- Task: close the lower end of a gripper's air cylinder and stop its piston.
- All heights are from the body's mounting face.
- Body: 52 mm bore up to 4.5, a 20° cone (to the axis) to 51 mm, then a 51 mm seat up to 10.
- A 52 × 2 bore circlip fills 2 to 4, in a groove from 2 to 4.15, and holds the cover from below. It must always find its groove.
- A 1.5 mm air hole enters the seat at 9 and must stay open to the piston's underside.
- The piston's 24 mm collar lands at 9.5; a bolt head 10 mm across hangs below it to 6.5.
- Loads, in turn: 0.7 MPa of air, or 1,267 N from the piston.
- Airtight, 0 to 60 °C.
- 1,500 pieces a year.

Both loads push the cover onto the circlip, so it needs no screws. It is a plain disc, turned from 6061-T6 bar.

The 51.85 mm flange sits under the body's cone with 0.15 mm of axial play. The cone keeps the cover from sliding inward past the circlip's groove. The plug above is 50.9 mm across. Its O-ring groove, 48.6 mm at the floor, squeezes a 1.5 mm cord by 20%.

From 8.5 mm up the rim steps in to 46 mm, which leaves a ring-shaped passage from the air hole to the piston. A 13 mm recess clears the bolt head by 0.5 mm and leaves a 2 mm floor.

The disc is 5.5 mm thick. The piston's 1,267 N, landing near the middle, bends it with about 164 N·mm per mm, or 164 × 6 / 5.5² = 33 MPa. Around the recess I expect about twice that, well inside what 6061-T6 carries.

The model, in build123d:

```python
"""End cover, piston side up. z = 0 is its underside, 4 mm above the body's mounting face."""

import math
from build123d import *

EDGE = 0.3  # broken edges and small lead-ins
SPIGOT_D, SPIGOT_DEPTH = 52, 2  # 52 H9 centring recess
SEAT_D = 51
SEAT_Z = 4.5
SEAL_SLOPE = math.tan(math.radians(20))  # of the body's cone, which leads the O-ring from the recess to the seat, and of the cover's own cone beneath it
CLIP_T = 2
END_Z, END_TOP_Z = SPIGOT_DEPTH + CLIP_T, 9.5  # air and piston both press it onto the retaining ring
END_PLAY = 0.15  # under the body's cone, which keeps it from sliding inward; so the ring always finds its groove
END_FLANGE_D, END_PLUG_D = SPIGOT_D - 0.15, SEAT_D - 0.1
END_GROOVE_D, END_GROOVE_Z, END_GROOVE_W = 48.6, 5.9, 2  # squeezes its 1.5 mm cord by 20%
END_RIM_D, END_RIM_Z = 46, 8.5  # the step lets the opening air in
END_RECESS_D, END_RECESS_Z = 13, 6  # clears the bolt's head


def half_section(points):
    """The face that a turned piece is revolved from; points are (radius, z)."""
    with BuildSketch(Plane.XZ) as section:
        with BuildLine():
            Polyline(*points, close=True)
        make_face()
    return section.sketch


def ring_groove(outer_d, inner_d, z, width):
    return half_section([(inner_d / 2, z), (outer_d / 2, z), (outer_d / 2, z + width), (inner_d / 2, z + width)])


END_H = END_TOP_Z - END_Z
END_CONE = [(d / 2, SEAT_Z - END_PLAY + (SPIGOT_D - d) / 2 / SEAL_SLOPE) for d in (END_FLANGE_D, END_PLUG_D)]
END_OUTSIDE = [(r, z - END_Z) for r, z in [(END_FLANGE_D / 2 - EDGE, END_Z), (END_FLANGE_D / 2, END_Z + EDGE), *END_CONE,
                                            (END_PLUG_D / 2, END_RIM_Z - EDGE), (END_PLUG_D / 2 - EDGE, END_RIM_Z), (END_RIM_D / 2, END_RIM_Z), (END_RIM_D / 2, END_TOP_Z)]]
END_RECESS = [(END_RECESS_D / 2 + EDGE, END_H), (END_RECESS_D / 2, END_H - EDGE), (END_RECESS_D / 2, END_RECESS_Z - END_Z), (0, END_RECESS_Z - END_Z)]

with BuildPart() as cover:
    revolve(half_section([(0, 0), *END_OUTSIDE, *END_RECESS]), Axis.Z)
    revolve(ring_groove(SEAT_D, END_GROOVE_D, END_GROOVE_Z - END_Z, END_GROOVE_W), Axis.Z, mode=Mode.SUBTRACT)

result = cover.part
```
